On the deck of a toy-class floor robot, a raised cap gives the look of a sensor housing; it holds nothing and carries only the touch of a hand. It stands in a rounded square pocket 31.1 mm across, with bulging sides and a surround 1.2 mm high. Two cups 5.0 mm wide lie 10.5 mm ahead of and behind the pocket's centre; their floors are 2.0 mm below the deck and 1.3 mm thick, with 2.6 mm holes open from below. The top may stand no more than 10 mm above the deck, and 200,000 are needed a year.

Only looks and a firm seat matter here, so the cap is a hollow ABS moulding with polished sides and a finely textured top. It is 30.6 mm across, which leaves 0.25 mm to the pocket on each side, and stands 5 mm above the deck. Walls and roof are 1.5 mm. The sides lean by 2 degrees to leave the polished cavity without scuffing, and the top edge is rounded by 1.6 mm.

Two posts, 4.6 mm across at the foot, reach 2 mm below the deck into the cups and locate the cap. Each has a 1.85 mm pilot hole 5.5 mm deep. A 2.3 x 6 screw from below passes the 1.3 mm floor and enters the post by 4.7 mm, so it does not reach the roof and no fastening shows. The gate is at the lower edge, which the surround hides.

The posts would spoil a polished top. Where they meet the roof their walls are 1.5 mm thick, as much as the roof itself; above about 0.9 mm, 60 % of the roof, ABS leaves a sink mark that shows in a gloss. So the flat top has a fine spark-eroded texture of about Ra 3 µm, which hides such shallow marks; it lies square to the mould's opening and needs no draft. The sides stay polished.

The part in CadQuery (millimetres):

```python
"""Turret."""

from math import atan2, cos, degrees, hypot, radians, sin, sqrt, tan
import cadquery as cq


def polar(r, angle):
    return (r * cos(radians(angle)), r * sin(radians(angle)))


SKIN = 1.5
DRAFT = 0.7
TAPER = tan(radians(DRAFT))
DECK_Z = 45
TOP_Z = 50
TURRET_W = 30.6
TURRET_CORNER = 12.3
TURRET_EDGE = 1.6
TURRET_SCREWS, TURRET_SEAT_Z = [(0, 10.5), (0, -10.5)], 41.7
PILOT = 1.85
BOSS = 4.6


def cushion(width, corner):
    """A square with bulging sides and round corners."""
    side = 1.5 * width
    # each corner's centre is at (c, c); the sides' centres are width from the middle
    c = (sqrt(2 * (side - corner) ** 2 - width**2) - width) / 2
    reach = side / (side - corner)
    x, y = (c + width) * reach - width, c * reach  # where side and corner meet
    r, turn = hypot(x, y), degrees(atan2(y, x))
    sketch = cq.Workplane("XY").moveTo(*polar(r, -turn))
    for angle in range(0, 360, 90):
        sketch = sketch.threePointArc(polar(width / 2, angle), polar(r, angle + turn))
        sketch = sketch.threePointArc(polar(c * sqrt(2) + corner, angle + 45), polar(r, angle + 90 - turn))
    return sketch.close()


def turned(profile):
    """An (r, z) profile, revolved about the Z axis."""
    return cq.Workplane("XZ").polyline(profile).close().revolve(360, (0, 0, 0), (0, 1, 0))


def post(d, z0, z1):
    """A round post, d across at its free end z1."""
    return turned([(0, z0), (d / 2 + abs(z1 - z0) * TAPER, z0), (d / 2, z1), (0, z1)])


def cored(d, z0, z1, lead=0.25):
    """A deep hole, with draft and a lead-in: d across under its mouth z0."""
    narrows = abs(z1 - z0) * tan(radians(0.55))
    return turned([(0, z0), (d / 2 + lead, z0), (d / 2, z0 + lead), (d / 2 - narrows, z1), (0, z1)])


def make_turret():
    height, foot = TOP_Z - DECK_Z, TURRET_SEAT_Z + 1.3 - DECK_Z
    turret = cushion(TURRET_W, TURRET_CORNER).extrude(height, taper=2)
    turret = turret.faces(">Z").edges().fillet(TURRET_EDGE)
    hollow = cushion(TURRET_W - 2 * SKIN, TURRET_CORNER - SKIN).extrude(height - SKIN, taper=2)
    hollow = hollow.faces(">Z").edges().fillet(0.5)
    turret = turret.cut(hollow)
    # the flat top is spark-eroded to about Ra 3 um, which hides the posts' sink marks; the sides are polished
    boss = post(BOSS, height - 1, foot)
    pilot = cored(PILOT, foot, height - SKIN)
    for x, y in TURRET_SCREWS:
        turret = turret.union(boss.translate((x, y, 0))).cut(pilot.translate((x, y, 0)))
    return turret


result = make_turret()
```
